Please design the left upright of a warehouse robot's welded chassis. Datum: its outer face, the floor plate's top, and the drive axle (y = 0, tail positive).
- Cross walls close its ends at y = ±204.
- A top plate lies 147 up, held by M5 screws 15 inboard at y = -95, -18 and 95.
- A 16 mm suspension pin enters at y = -150, 33 up. This upright takes about half of its 1.8 kN; double that for bumps.
- The battery's side is 30 inboard, and the battery lifts out upward. So do two round flanges of 52 mm, centred 37 inboard at y = ±152.
- Motor leads pass at y = 0, 52 up, and move 10 up and down.
- Other cables cross at y = 100, 101 up, through 40 × 40 clear. The motor leads' M4 clip sits at y = 50, 117 up.

Indoor use, 100 a year.

This is a plate with holes and one shelf for the top plate, so I cut it by laser from 5 mm S235 and fold the shelf from the same sheet. At double load the pin presses with 1,800 / (16 × 5) = 22.5 MPa, which mild steel takes easily.

The flange is 25 wide, which leaves 5 to the battery. It runs only from y = -120 to 120, because the lifting flanges begin at 126 and must pass upward. Its three M5 threads go straight into the 5 mm. They start only 2.5 from the bend, and folding would pull holes cut in the flat sheet oval, so they are drilled and tapped after folding.

Two tabs, 30 wide and 6 deep, set the foot in the floor plate for welding. The pin's hole is reamed after welding, in line with its outer support, since heat would shift a finished hole.

The motor leads get a 36 × 56 window from 30 to 86 up, so they can move and turn upward. The cable window is 48 × 52, with room for an edge strip.

The part in build123d (millimetres):

```python
"""Left web."""

from functools import cache
from build123d import *

GROUND = 25
FLOOR_T = 8
FLOOR_Z = GROUND + FLOOR_T
WEB_X, WEB_T, WEB_R, WEB_FLANGE, WEB_FLANGE_Y = 112, 5, 5, 25, 120
WEB_TABS = (-100, 100)
TAB_W = 30
TAB_H = 6
WEB_WINDOW_AT, WEB_WINDOW = (100, 134), (48, 52, 10)  # cable way: y, z; length, height, corner
BULKHEAD_Y = 204
TOP_Z = 180
WEB_SCREW_X = 97
WEB_SCREW_Y = (-95, -18, 95)
WHEEL_D = 170
AXLE_Z = WHEEL_D / 2
ARM_L = 150
PIVOT_Z = 66
PIN_D = 16
CLIP_AT = (50, 150)
HIGH = (Align.CENTER, Align.CENTER, Align.MAX)


def above(points, z=0):
    """Places at the height z that look up."""
    return [Pos(x, y, z) for x, y in points]


def facing(origin, normal, across):
    return Plane(origin=origin, x_dir=across, z_dir=normal).location


def outward(side, x, y, z):
    """A place that looks out of the robot's side, with its x toward the tail."""
    return facing((side * x, y, z), (side, 0, 0), (0, 1, 0))


def holes(places, d, depth):
    """Plain holes, down from each place."""
    with Locations(*places):
        Cylinder(d / 2, depth, align=HIGH, mode=Mode.SUBTRACT)


def window(places, w, h, r, depth):
    """Openings with round corners, down from each place."""
    with BuildSketch() as s:
        SlotOverall(w, h) if 2 * r >= h else RectangleRounded(w, h, r)
    for place in places:
        extrude(place * s.sketch, -depth, mode=Mode.SUBTRACT)


def bent(plane, outside, inside, t, r):
    """The section of a bent sheet, from the corners of its two faces."""
    with BuildSketch(plane) as s:
        with BuildLine():
            FilletPolyline(*outside, radius=r + t)
            FilletPolyline(*inside, radius=r)
            Line(outside[0], inside[0])
            Line(outside[-1], inside[-1])
        make_face()
    return s.sketch


@cache
def make_left_web():
    """Its outer face is x = 0, and it stands on z = 0."""
    h, inward = TOP_Z - FLOOR_Z, lambda y, z: outward(1, 0, y, z - FLOOR_Z)
    with BuildPart() as p:
        with BuildSketch(Plane.YZ):
            Rectangle(2 * BULKHEAD_Y, h - WEB_T - WEB_R - 2, align=(Align.CENTER, Align.MIN))
            with Locations(*[(y, 0) for y in WEB_TABS]):
                Rectangle(TAB_W, TAB_H, align=(Align.CENTER, Align.MAX))
        extrude(amount=-WEB_T)
        extrude(bent(Plane.XZ, [(0, 0), (0, h), (-WEB_FLANGE, h)], [(-WEB_T, 0), (-WEB_T, h - WEB_T), (-WEB_FLANGE, h - WEB_T)], WEB_T, WEB_R), WEB_FLANGE_Y, both=True)
        window([inward(*WEB_WINDOW_AT)], *WEB_WINDOW, WEB_T)
        holes([inward(*CLIP_AT)], 4, WEB_T)
        window([inward(0, AXLE_Z + 6)], 36, 56, 12, WEB_T)  # the motor's leads
        holes([inward(-ARM_L, PIVOT_Z)], PIN_D, WEB_T)
        holes(above([(WEB_SCREW_X - WEB_X, y) for y in WEB_SCREW_Y], h), 5, WEB_T)
    return p.part


result = make_left_web()
```
